The face of a character on an outdoor robot needs a mouth: a raised dark line that reads from several metres away.

- It sits on a ball-shaped head of 132 mm outer radius, with a 2.8 mm plastic wall.
- The head has two parallel 4.3 mm holes, 12 mm to each side of the mouth's middle, square to the surface there.
- Nothing may stick out inside the head.
- Cheek pieces begin about 50 mm to each side of the middle, and the eyes' lower edges lie about 13 mm above the mouth's centre line.
- It must sit level without a jig, and not be easy to pick off with a fingernail.
- Rain, sun and children's hands; no working load.
- Quantity: 100 a year.

A straight bar would rock on a round head, so this one is bent to the head's 132 mm radius. It is half-round, 10 mm wide and 5 mm proud, with ball-shaped ends that give a fingernail little to catch. At 74 mm long it stays well clear of the cheeks.

Two 4 mm pegs fit the head's holes with 0.3 mm of play. They set height and level, and glue does the holding. The pegs are 3 mm long and parallel to each other, so the piece pushes straight on. Because the surface falls away by about 0.5 mm at the holes, the pegs end inside the 2.8 mm wall.

Across its width the back is straight, which leaves only 0.1 mm for glue at the edges. I print it in PA12 and paint it dark grey, since 100 small pieces a year don't pay for a mould.

The model, in CadQuery:

```python
"""Mouth."""

import math
import cadquery as cq

HEAD_R = 132
FACE_BAR = 10
MOUTH_L = 74
PEG_D = 4
PEG_L = 3
BAR_PEG = 12


def face_bar(length):
    """A half-round bar along x that follows the head, with two pegs behind it."""
    r, centre = FACE_BAR / 2, ((0, 0, -HEAD_R), (0, 1, -HEAD_R))
    half = math.degrees(math.asin((length / 2 - r) / HEAD_R))
    bar = (
        cq.Workplane("YZ")
        .moveTo(-r, 0)
        .threePointArc((0, r), (r, 0))
        .close()
        .revolve(2 * half, (0, -HEAD_R), (1, -HEAD_R))
        .rotate(*centre, -half)
    )
    end = (
        cq.Workplane("XY")
        .sphere(r, angle1=0, angle2=90, angle3=180)
        .rotate((0, 0, 0), (0, 0, 1), -90)
    )
    pegs = (
        cq.Workplane("XY", origin=(0, 0, 1))
        .pushPoints([(BAR_PEG, 0), (-BAR_PEG, 0)])
        .circle(PEG_D / 2)
        .extrude(-(PEG_L + 1))
    )
    return (
        bar.union(end.rotate(*centre, half))
        .union(end.rotate((0, 0, 0), (0, 0, 1), 180).rotate(*centre, -half))
        .union(pegs)
    )


def make_mouth():
    return face_bar(MOUTH_L)


result = make_mouth()
```
